Please design the bearing carrier for a small powered pivot. Three go into each robot, under a camera head, at its tilt axis and at a cable reel, so 75 a year.

Heights are from the outside of the 4 mm wall that carries it:
- the wall has four M4 threads on a 64 mm circle;
- a sealed double-row bearing, 42 mm outside and 16 wide, sits from 14 to 30;
- under it a circlip, 27 mm across, turns with the 20 mm shaft;
- the shaft's 56 mm flange begins at 32;
- in two of the three, an M4 set screw in the shaft, at 9, must be reached from the side.

The worst load is a 4 kg head with its centre 120 mm above the bearing, at 3 g: about 14 N m. It stands outdoors, in full sun.

Everything here is round, so I turn it from 6061 and drill the holes in a jig.

A 54 mm barrel leaves 6 mm of wall round the bearing and ends at 30, 2 mm short of the turning flange. The seat's floor at 14 stops the bearing. Below it the bore is 36 mm, which clears the 27 mm circlip. The seat is 42.04 mm, a slip fit filled with retaining compound, because aluminium grows away from a pressed steel ring in the sun.

The foot is 76 mm across and 6 thick. On the 64 mm circle the M4 cap heads stay 1.5 mm off the barrel, and just outside the shaft's 56 mm flange, so a key reaches them with the shaft in place. A 4.5 mm cross hole at height 9 lets a key through to the set screw. Left open, it also lets rain in, and on through the motor's hole in the wall. So the foot goes down on liquid gasket, and the same stops the cross hole once the set screw is tight; the housing that has no set screw gets its hole stopped too.

CAD program (OpenSCAD, mm):

```openscad
// Pivot housing.

$fn = 180;

CLEAR_4 = 4.5;

PIVOT_BEARING = [20, 42, 16];  // double row 3004-2RS
PIVOT_SEAT = 14;
PIVOT_SET_Z = 9;

seat = PIVOT_BEARING[1] / 2 + 0.02;
top = PIVOT_SEAT + PIVOT_BEARING[2];
eps = 0.01;

module half_section() {
    polygon([
        [18, 0],
        [38 - 0.5, 0], [38, 0.5],
        [38, 6 - 0.5], [38 - 0.5, 6],
        [27, 6],
        [27, top - 1], [27 - 1, top],
        [seat + 0.5, top], [seat, top - 0.5],
        [seat, PIVOT_SEAT],
        [18, PIVOT_SEAT]
    ]);
}

module pivot_feet() {
    for (angle = [45 : 90 : 315])
        rotate([0, 0, angle])
            translate([32, 0, -eps])
                cylinder(d = CLEAR_4, h = 6 + 2 * eps);
}

difference() {
    rotate_extrude() half_section();

    pivot_feet();

    // for the set screw's key
    translate([27 - 12, 0, PIVOT_SET_Z])
        rotate([0, 90, 0])
            cylinder(d = 4.5, h = 12 + eps);
}
```
